This part closes a robotic mower's electronics tub against a hose jet. Measure x from the middle, y from the rear axle (nose negative) and z from the tub's lip. The lip holds a foam cord round x ±120, y -418 to 62, with 3.9 mm screws at (±40, -427.5), (±129.5, -380, -275, -165 and -55), (±128, 48) and (±45, 71.5). Inside, moving leads rise to z 46. A lift frame, 100 x 60 at y -128, rises to 63, and its 42 mm square motor at y -132 to 91. Covers above leave 23 at y -418, 60 from y -330, and 100 over the motor. Outside sit an antenna on three M3 screws, 30 mm round (0, -215), over a 3 mm foam ring, 76 to 88 across, with its lead down through the middle, and M16 sockets at (72, -215) and (-80, -56). A sensor board hangs inside on screws at (±5, 28.5); it reads magnets that come down to z 53.9 at (±20, 34). Yearly need: 20,000.

A long sealing face has to stay flat, so I mould the lid in PC-ABS, which shrinks little and evenly. Walls and flange are 3 mm thick.

The roof lies at z 52.8. That clears the leads inside and leaves about 1 mm under the pressed magnets, whose field passes through the plastic. A dome to z 96.3 covers only the lift motor and its frame, so the rest can stay low. Ahead of y -330 the roof slopes down under the covers.

Three cross ribs, 5 mm deep, stiffen the roof. The sides lean 4° to leave the mould. The sensor board's screw holes end blind in small bosses above the roof, so they make no leak. Three bosses hold the antenna 2 mm off the roof, which squeezes its 3 mm foam by a third. The sockets pass 16.2 mm holes.

CAD program (FreeCAD, mm):

```python
"""Lid. Here z counts from the ground: the tub's lip, z 0 in the brief, lies at LID_Z, 151.2."""

import math
import FreeCAD as App
import Part
from FreeCAD import Vector

WALL = 3
ROOT_R = WALL / 2
CLEAR = 4.4
BOSS = 8
SMALL_PILOT = 2.3
SMALL_BOSS = 6
STOP_MAGNETS = [(-20, 34), (20, 34)]
FOAM_GAP = 2
TUB_HALF, TUB_Y, TUB_R, RIM_Z, FLANGE = 120, (-418, 62), 24, 148, 14
GROOVE_H = 3.2
LID_Z, LID_TOP_Z, DOME_Z = RIM_Z + GROOVE_H, 204, 247.5
LID_KNEE_Y, LID_KNEE_R = -330, 20  # from here the lid falls toward the nose
LID_SCREWS = [(40, -427.5), (129.5, -380), (129.5, -275), (129.5, -165), (129.5, -55), (128, 48), (45, 71.5)]
ANTENNA_AT = (0, -215)
LID_UNDER_Z = LID_TOP_Z - WALL
NOSE_SOCKET, KEYPAD_SOCKET, SOCKET_HOLE = (72, -215), (-80, -56), 16.2  # sealed M12 sockets with an M16 neck, IEC 61076-2-101
SENSOR_HOLES = [(-5, -5.5), (5, -5.5)]


def tan(degrees):
    return math.tan(math.radians(degrees))


def both(points):
    """Places on the left side, and their mirror images on the right."""
    return [(side * x, y) for side in (1, -1) for x, y in points]


def ring_of(radius, count, start=0, centre=(0, 0)):
    turns = [math.radians(start + 360 * k / count) for k in range(count)]
    return [(centre[0] + radius * math.cos(t), centre[1] + radius * math.sin(t)) for t in turns]


def post(at, d, z0, z1, draft=0.6):
    """A round boss or core pin, d across at z0, that narrows toward z1."""
    foot = Vector(at[0], at[1], z0)
    up = Vector(0, 0, math.copysign(1, z1 - z0))
    height = abs(z1 - z0)
    if not draft:
        return Part.makeCylinder(d / 2, height, foot, up)
    return Part.makeCone(d / 2, d / 2 - height * tan(draft), height, foot, up)


def rod(at, d, z0, z1):
    return post(at, d, z0, z1, 0)


def oblong(xs, ys, r, z=0, inset=0):
    x0, x1 = xs[0] + inset, xs[1] - inset
    y0, y1 = ys[0] + inset, ys[1] - inset
    if not r:
        return Part.makePolygon([Vector(x0, y0, z), Vector(x1, y0, z), Vector(x1, y1, z), Vector(x0, y1, z), Vector(x0, y0, z)])
    r = max(r - inset, 0.3)
    corners = [(x1 - r, y0 + r, 270), (x1 - r, y1 - r, 0), (x0 + r, y1 - r, 90), (x0 + r, y0 + r, 180)]
    arcs = [Part.makeCircle(r, Vector(x, y, z), Vector(0, 0, 1), start, start + 90) for x, y, start in corners]
    edges = []
    for arc, following in zip(arcs, arcs[1:] + arcs[:1]):
        edges += [arc, Part.makeLine(arc.valueAt(arc.LastParameter), following.valueAt(following.FirstParameter))]
    return Part.Wire(edges)


def slab(xs, ys, z0, z1, draft, r=0, inset=0):
    """A block with corners of radius r that has these sizes at z0 and narrows toward z1."""
    foot = oblong(xs, ys, r, z0, inset)
    end = oblong(xs, ys, r, z1, inset + abs(z1 - z0) * tan(draft))
    return Part.makeLoft([foot, end], True, True)


def rib(a, b, z0, z1, root=2, draft=0.5):
    """A straight rib from a to b, with its root at z0."""
    start = Vector(a[0], a[1], 0)
    run = Vector(b[0], b[1], 0) - start
    along = App.Placement(start, App.Rotation(Vector(1, 0, 0), run))
    return slab((0, run.Length), (-root / 2, root / 2), z0, z1, draft).transformed(along.toMatrix())


def level_edges(shape, xs, ys, z):
    """The edges that lie at height z, within these sizes."""
    zone = App.BoundBox(xs[0] - 1, ys[0] - 1, z - 1, xs[1] + 1, ys[1] + 1, z + 1)
    return [e for e in shape.Edges if zone.isInside(e.BoundBox)]


def tub_outline(out, z0, z1, draft):
    return slab((-TUB_HALF, TUB_HALF), TUB_Y, z0, z1, draft, r=TUB_R, inset=-out)


def lid_body(wall=0):
    foot = LID_Z - wall
    shell = tub_outline(wall * (tan(4) - 1), foot, LID_TOP_Z - wall, 4)

    # the slope from the knee down to the nose
    pitch = math.degrees(math.atan2(LID_TOP_Z - 172, LID_KNEE_Y + 418))
    slope = App.Placement(Vector(0, -418, 172), App.Rotation(Vector(1, 0, 0), pitch))
    above = Part.makeBox(300, 200, 60, Vector(-150, -50, -wall))
    shell = shell.cut(above.transformed(slope.toMatrix()))
    knee = [e for e in shell.Edges
            if abs(e.CenterOfMass.y - LID_KNEE_Y) < WALL and abs(e.CenterOfMass.x) < 1]
    shell = shell.makeFillet(LID_KNEE_R - wall, knee)

    # the rim of the top, without the lines where the rounded knee begins and ends
    rim = [e for e in shell.Edges
           if e.BoundBox.ZMin > foot + 1
           and not (abs(e.CenterOfMass.y - LID_KNEE_Y) < 2 * WALL and abs(e.CenterOfMass.x) < 1)]
    shell = shell.makeFillet(ROOT_R + WALL - wall, rim)

    xs, ys = (-63, 63), (-165, -94)
    dome = slab(xs, ys, LID_TOP_Z - 5, DOME_Z - wall, 4, r=12, inset=wall)
    dome = dome.makeFillet(7 - wall, level_edges(dome, xs, ys, DOME_Z - wall))
    body = shell.fuse(dome).removeSplitter()
    return body.makeFillet(ROOT_R + wall, level_edges(body, xs, ys, LID_TOP_Z - wall))


ANTENNA_SCREWS = ring_of(30, 3, 90, ANTENNA_AT)
ANTENNA_Z = LID_TOP_Z + FOAM_GAP

under = LID_UNDER_Z
lid = lid_body().fuse(tub_outline(FLANGE, LID_Z, LID_Z + WALL, 2)).removeSplitter()
lid = lid.makeFillet(ROOT_R, level_edges(lid, (-TUB_HALF, TUB_HALF), TUB_Y, LID_Z + WALL))
lid = lid.cut(lid_body(WALL))

added = [rib((-114.5, y), (114.5, y), under + 1, under - 5) for y in (-318, -80, 0)]
holes = []

# Hall board under the stop button, face down
sensor_place = App.Placement(Vector(0, STOP_MAGNETS[0][1], under - 2.5), App.Rotation(Vector(0, 1, 0), 180))
for hole in SENSOR_HOLES:
    x, y, z = sensor_place.multVec(Vector(hole[0], hole[1], 0))
    added += [post((x, y), SMALL_BOSS + 0.2, under + 1, z), post((x, y), SMALL_BOSS + 0.2, under + 1, z + 10.5)]
    holes.append(post((x, y), SMALL_PILOT, z, z + 8.7))

added += [post(at, BOSS, under + 1, ANTENNA_Z) for at in ANTENNA_SCREWS]
holes += [rod(at, CLEAR, LID_Z, LID_Z + WALL) for at in both(LID_SCREWS)]
holes += [rod(at, 3.4, under, ANTENNA_Z) for at in ANTENNA_SCREWS]
holes += [rod(at, SOCKET_HOLE, under, LID_TOP_Z) for at in (NOSE_SOCKET, KEYPAD_SOCKET)]
holes.append(rod(ANTENNA_AT, 12, under, LID_TOP_Z))

lid = lid.multiFuse(added).removeSplitter()
result = lid.cut(holes).removeSplitter()
Part.show(result)
```
